Room air is drawn through a machine's cabinet and leaves by a hose of 31.75 mm bore, which is pushed over this part at the back. It carries 8.5 m³/h at almost no pressure, with traces of acid and ammonia vapour. The part sits in a 30 mm hole in the rear cover, a PP sheet 10 mm thick, and must not stand out on the cover's inner side, where electrics lie close. The hose is pulled off whenever the cover is removed. The yearly need is 40.

A round part for a round hose, 40 times a year: it is turned from PP hollow bar. PP stands the vapours and can be welded to the cover, so the joint needs no seal or nut.

Outside the cover the stub is 31.75 in diameter and 25 long, enough for the hose and a clip. The inner end is a spigot of 29.9, 10 long, which fills the hole and ends flush inside. The step between the two, 0.9 a side, stops the stub against the cover and sets it square for welding.

The bore of 25 leaves a wall of 3.4 under the hose. Air moves through it at 8.5 / 3,600 / 0.000491 = 4.8 m/s, which costs little pressure. Both ends have a chamfer of 0.8, to start the hose and to enter the hole.

The part in CadQuery (millimetres):

```python
"""Exhaust stub."""

import cadquery as cq

LEAD_IN = 0.8
WALL = 10
EXHAUST_D = 31.75
EXHAUST_BORE = 25
EXHAUST_L = 25
EXHAUST_HOLE = 30
EXHAUST_SPIGOT = EXHAUST_HOLE - 0.1

spigot = cq.Workplane("XY").circle(EXHAUST_SPIGOT / 2).extrude(-WALL)

stub = (
    cq.Workplane("XY")
    .circle(EXHAUST_D / 2)
    .extrude(EXHAUST_L)
    .union(spigot)
    .faces("<Z or >Z")
    .edges()
    .chamfer(LEAD_IN)
    .faces(">Z")
    .workplane()
    .hole(EXHAUST_BORE)
)

result = stub
```
